This part closes the end of a high-pressure bore in an iron valve block and backs up the spring and poppet inside. Depths run inward from a 28 mm spot face on the block.

1. Block: sealing bore 21 H8 to 2.8 deep, then M20 x 1.5 to 16.5 deep.
2. Oil crosses the bore from 14.5 deep onward; keep clear.
3. A fixed sleeve, 14 mm outside, ends at 5.5 deep. It must not be touched.
4. The poppet, 11 mm across, also ends at 5.5 deep when shut. Stop it after 2 to 3 mm of outward travel, against 4.85 kN.
5. Spring: 7.3 mm outside, inner end at 14 deep, 17 mm long when the poppet is shut.
6. 315 bar, proof 473 bar, no outside leak.
7. Removable with an ordinary spanner, projecting 14 mm at most.
8. Workshop air; 40,000 a year.

Proof pressure on the 21 mm bore is 16.4 kN, and the part must be hollow to clear the sleeve. That calls for a strong steel: 23MnB4, hardened to class 8.8 and zinc plated. At 40,000 a year the 22 mm hexagon and the hollow are cold headed; neck and thread are then turned.

The inside steps down outward. A 14.5 mm socket ends at 5 deep, 0.5 mm beyond the sleeve. A 12 mm recess ends at 3 deep and stops the poppet after 2.5 mm. A 7.6 mm pocket holds the spring, with 5.5 mm of solid head behind it.

The 17.8 mm neck leaves 1.6 mm to the sealing bore, which squeezes a 2 mm O-ring by 20%. The shank ends at 14 deep, clear of the oil, with 10 mm of full thread.

Tightening to 65 N m, at a torque factor of 0.15, gives about 22 kN, more than proof load. The thinnest ring, thread root to socket, is 94 mm2: 230 N/mm2 even if it carried all of that, against a yield of 640.

CAD program (build123d, mm):

```python
"""Plug."""

from math import radians, tan
from build123d import *

THREAD_D = 20
ROOT_R = 0.5
SPRING_POCKET, SPRING_LEAD = 7.6, 0.6
HEX_AF, HEAD_H, HEX_CHAMFER = 22, 8.5, 30
FLANGE_D, FLANGE_H = 26, 2.5
SHANK_L, NECK_D, NECK_L, THREAD_CHAMFER = 14, 17.8, 3, 1  # 10 of thread is stronger than the hollow neck
NECK_R = 0.8
SOCKET_D, SOCKET_DEPTH = 14.5, 9  # takes the sleeve's barrel, and ends short of the neck
STOP_D, STOP_DEPTH, PLUG_POCKET = 12, 11, 6  # takes the lifted poppet, then the spring
HEX_CHAMFER_L = (FLANGE_D - HEX_AF) / 2 * tan(radians(HEX_CHAMFER))

with BuildPart() as plug:
    with BuildSketch(Plane.XZ):
        Polygon(*[(d / 2, z) for d, z in [
            (0, -SHANK_L), (THREAD_D - 2 * THREAD_CHAMFER, -SHANK_L), (THREAD_D, THREAD_CHAMFER - SHANK_L),
            (THREAD_D, -NECK_L), (NECK_D, -NECK_L), (NECK_D, 0), (FLANGE_D, 0),
            (FLANGE_D, HEAD_H - HEX_CHAMFER_L), (HEX_AF, HEAD_H), (0, HEAD_H)]], align=None)
    revolve(axis=Axis.Z)
    with BuildSketch(Plane.XY.offset(FLANGE_H)):
        Circle(FLANGE_D)
        RegularPolygon(HEX_AF / 2, 6, major_radius=False, mode=Mode.SUBTRACT)
    extrude(amount=HEAD_H, mode=Mode.SUBTRACT)
    with Locations(Plane.XY.offset(-SHANK_L).reverse()):
        Hole(SOCKET_D / 2, SOCKET_DEPTH)
        Hole(STOP_D / 2, STOP_DEPTH)
        Hole(SPRING_POCKET / 2, STOP_DEPTH + PLUG_POCKET)

    def corners(*places):
        return [plug.edges().filter_by(GeomType.CIRCLE).sort_by_distance((d / 2, 0, z))[0] for d, z in places]

    stop = STOP_DEPTH - SHANK_L
    fillet(corners((NECK_D, 0), (NECK_D, -NECK_L)), NECK_R)
    fillet(corners((SOCKET_D, SOCKET_DEPTH - SHANK_L), (STOP_D, stop), (SPRING_POCKET, stop + PLUG_POCKET)), ROOT_R)
    chamfer(corners((SPRING_POCKET, stop)), SPRING_LEAD)

result = plug.part
```
